Rain and spray run in around the battery of this drone, and electronics sit right beside it. The part wanted here walls the battery's room off.

Measure from the middle of the pack at tray level. The pack is 237.5 mm wide, 333 long and 175 high, and is lifted out upward. Guides on the tray stand on both sides of it, out to x = ±129.3. They lean outward to ±135.5 at the top of your part and need something at their backs. The cover's underside is at z = 138.9, with an opening of 272 × 350 mm, and a foam strip 5 mm wide and 2 mm thick has to be squeezed under it all round. The tray drains through windows inside your outline. A connector 84 mm wide and 18 mm high passes under the front wall. Behind the rear wall stands a beam of the frame, its face at y = 173 and its top at z = 60. The air is hot in summer and full of farm chemicals. 200 a year.

I make an open funnel without a floor, since the tray drains and only the sides must be tight. It is 259.5 × 334 mm inside at the foot and flares to the cover's 272 × 350 mm. The flare of about 3° guides the pack in, backs the leaning guides, and releases the part from its forming tool. At the top of the beam the rear wall's outside is at y = 167 + 8 × 60 / 137.5 + 2 = 172.5, so it clears the beam by 0.5 mm.

One large thin shape, 200 times a year, suits vacuum forming. ASA stands sun and weather, and the wall is 2 mm.

At the top a flange turns outward to 287 × 365 mm and carries the foam strip. Its face is at z = 137.5, so the strip is squeezed from 2 to 1.4 mm. The inner edge is rounded by 2.5 mm, because the pack slides past it.

The well is formed upside down and its floor trimmed off. Then the foot is routed flat for a bead of sealant, with a notch 84.4 × 18.2 mm for the connector.

The part in CadQuery (millimetres):

```python
"""Battery well."""

import cadquery as cq

ARM_Z = 685
BEAM_H = 60
FRAME_LOW = ARM_Z - BEAM_H / 2
COVER_TOP = 796
COVER_WALL = 2.1
COVER_SEAL, COVER_GAP = (5, 2), 1.4
PACK = (237.5, 333, 175)
HATCH = (272, 350)
GUIDE_X = PACK[0] / 2 + 0.5
GUIDE_W = 10
WELL_H, WELL_FOOT, WELL_WALL, WELL_LIP = COVER_TOP - COVER_WALL - COVER_GAP - FRAME_LOW, (2 * (GUIDE_X + GUIDE_W) + 1, PACK[1] + 1), 2, 2.5  # it walls the pack off from the electrics
PDB = (220, 70, 2)
PDB_Z = FRAME_LOW + 8
TERMINAL_H = 8
TERMINAL_TOP = PDB_Z + PDB[2] + TERMINAL_H
DOCK_W, DOCK_H = 84, TERMINAL_TOP - FRAME_LOW


def panel(w, h, radius, z):
    sketch = cq.Sketch().rect(w, h).vertices().fillet(radius)
    return sketch.moved(cq.Location(cq.Vector(0, 0, z)))


def well_form(grow):
    """The pack's room, which flares to the hatch, and the flange for the seal."""
    flange = [size + 2 * (WELL_LIP + COVER_SEAL[0]) for size in HATCH]
    top_z = WELL_H - grow
    rows = [
        panel(*[foot + (top - foot) * z / WELL_H + 2 * grow for foot, top in zip(WELL_FOOT, HATCH)], 8 + grow, z)
        for z in (0, top_z)
    ]
    room = cq.Workplane("XY").placeSketch(*rows).loft(ruled=True)
    rim = cq.Workplane("XY", origin=(0, 0, top_z)).rect(*flange).extrude(10 + grow)
    x, y = [size / 2 + grow + 1 for size in HATCH]
    mouth = cq.selectors.BoxSelector((-x, -y, top_z - 0.1), (x, y, top_z + 0.1))
    return room.union(rim).edges(mouth).fillet(WELL_LIP - grow)


def make_battery_well():
    dock = cq.Workplane("XY").box(DOCK_W + 0.4, 200, DOCK_H + 0.2, centered=(True, True, False)).translate((0, -100, 0))
    return well_form(WELL_WALL).cut(well_form(0)).cut(dock)


result = make_battery_well()
```
